- The hub holds two folding blades on a drone's motor. 480 a year.
- Datum: shaft axis, z = 0 on the motor cap's flat top.
- Cap: 16 mm pilot; four M6 screws on a 40 mm circle at 45 degrees; two screw heads, 8.5 across and 5 high, at (±20, 0); 21 mm clearance holes at (±42, 0).
- Blades pivot at (±42, 0). Roots are 16 thick and 40 wide, with a 1 mm washer on each side, and stop at 90 degrees either way.
- Above lies a 6 mm clamp plate. Shoulder bolts, 12 mm by 35 long, run from its top through to M10 lock nuts below the hub.
- A disc spring, 25 across and 1.6 high, squeezed by 0.5, loads each root; 0.2 mm of play.
- Pull at 2,400 rpm: 0.4 kg × 0.33 m × 251² = 8.3 kN a blade. Lift: 330 N a blade, about 0.5 m beyond the pivot. Torque: 90 N m.
- Rain and dust.

The blades' lift governs, not their pull. Blade, hub and clamp bear on the bolt at mid-heights of 25.2, 10.2 and 37.2 mm, so the hub takes 12 / 27 of 8.3 kN, or 3.7 kN. On 12 × 9.9 mm of bolt shoulder that is 31 MPa. At the narrowest place, two 4 mm strips beside the bore and 34.2 high, the mean stress is 14 MPa. Lift does more: at a wing's root, 55 mm wide and 10.8 thick, 330 N on a lever of 0.51 m makes 170 N m, or 160 MPa if the wing bore it alone. That is a third of 7075-T6's yield, but it changes with every gust, and the step under the wing ends there in an inside corner drawn sharp, which can double it and start a crack. That corner must get a 2 mm radius, which still clears the nut. Lift bends hub and clamp together, which the rotor stand must prove. I mill it from 7075-T6 and hard-anodise it.

Heights follow the bolt: 35 less 6 of clamp and 18.2 of root, washers and play leaves wings 10.8 mm thick. Their undersides stand 5.2 mm above the cap, and the nuts reach into its clearance holes.

A centre block, 44 mm across, meets the side of a 40 mm root at 90 degrees and carries the clamp. Seats 0.9 mm deep hold the disc springs. Two 8.8 mm pockets fit over the screw heads and set the hub's angle. Notches cut away metal between the M6 screws.

The part in CadQuery (millimetres):

```python
"""Blade hub. The cap's flat top, the brief's datum, lies at z = 62 here; z points away from the motor."""

import cadquery as cq

CUTTER_R = 6.5  # inside corners of milled pieces
CAP_Z = (59, 62)
PILOT_D = 16
HUB_PCD = 40
PIVOT_X, PIVOT_D, HUB_TOP, WASHER_T, ROOT_T, ROOT_W, CLAMP_T, STOP_W = 42, 12, 78, 1, 16, 40, 6, 60
BLADE_BOLT_L, NUT_ROOM, HUB_NOTCH = 35, 21, ((7, 12), (16, 21))  # the bolt's shoulder goes right through the hub, and a lock nut seats on it
BLADE_PLAY, SPRING_SEAT = 0.2, (25.4, 0.9)  # a disc spring, pressed in by 0.5, holds each blade with 530 N
WASHER_Z = HUB_TOP + BLADE_PLAY
CLAMP_Z = WASHER_Z + 2 * WASHER_T + ROOT_T
WING_Z, HUB_STEP = CLAMP_Z + CLAMP_T - BLADE_BOLT_L, PIVOT_X - NUT_ROOM / 2 - 3
CLEAR = {3: 3.4, 4: 4.5, 5: 5.5, 6: 6.6, 8: 9}
BOTH = (-1, 1)


def mirrored(half):
    return half + [(-a, b) for a, b in half[::-1]]


def level(z):
    return cq.Workplane("XY", origin=(0, 0, z))


BELL_SCREWS = [(way * HUB_PCD / 2, 0) for way in BOTH]
PIVOTS = [(way * PIVOT_X, 0) for way in BOTH]


def hub_outline():
    stop = PIVOT_X - ROOT_W / 2
    return (
        level(CAP_Z[1])
        .polyline(mirrored([(stop, -STOP_W / 2), (PIVOT_X + 20, -15), (PIVOT_X + 20, 15), (stop, STOP_W / 2)]))
        .close()
        .extrude(HUB_TOP - CAP_Z[1])
        .edges("|Z")
        .edges(">X or <X")
        .fillet(17)
    )


def hub_notch(half_width, floor):
    """A pair of milled slots, open to the hub's two sides."""
    return (
        cq.Workplane("XY")
        .box(2 * half_width, STOP_W - floor, CLAMP_Z, centered=(True, False, False))
        .translate((0, floor, 0))
        .edges("|Z and <Y")
        .fillet(CUTTER_R)
        .mirror("XZ", union=True)
    )


# the folded blades stop on this block
stop_block = level(HUB_TOP).rect(2 * PIVOT_X - ROOT_W, STOP_W).extrude(CLAMP_Z - HUB_TOP)
hub = hub_outline().union(stop_block)

for half_width, floor in HUB_NOTCH:
    hub = hub.cut(hub_notch(half_width, floor))

wing_l = 2 * PIVOT_X - HUB_STEP
hub = hub.cut(
    level(CAP_Z[1])
    .pushPoints([(way * (HUB_STEP + wing_l / 2), 0) for way in BOTH])
    .rect(wing_l, 2 * STOP_W)
    .extrude(WING_Z - CAP_Z[1])
)

hub = hub.cut(cq.Workplane("XY").circle(PILOT_D / 2).extrude(CLAMP_Z + 1))
lead_in = cq.Solid.makeCone(PILOT_D / 2 + 0.5, PILOT_D / 2, 0.5, pnt=cq.Vector(0, 0, CAP_Z[1]))
hub = hub.cut(cq.Workplane(obj=lead_in))

# the two screw heads on the cap clock the hub
hub = hub.cut(level(CAP_Z[1]).pushPoints(BELL_SCREWS).circle(8.8 / 2).extrude(6))
hub = hub.cut(
    cq.Workplane("XY").polarArray(HUB_PCD / 2, 45, 360, 4).circle(CLEAR[6] / 2).extrude(CLAMP_Z + 1)
)

for d, depth in ((PIVOT_D, HUB_TOP - WING_Z), SPRING_SEAT):
    hub = hub.cut(level(HUB_TOP).pushPoints(PIVOTS).circle(d / 2).extrude(-depth))

result = hub
```
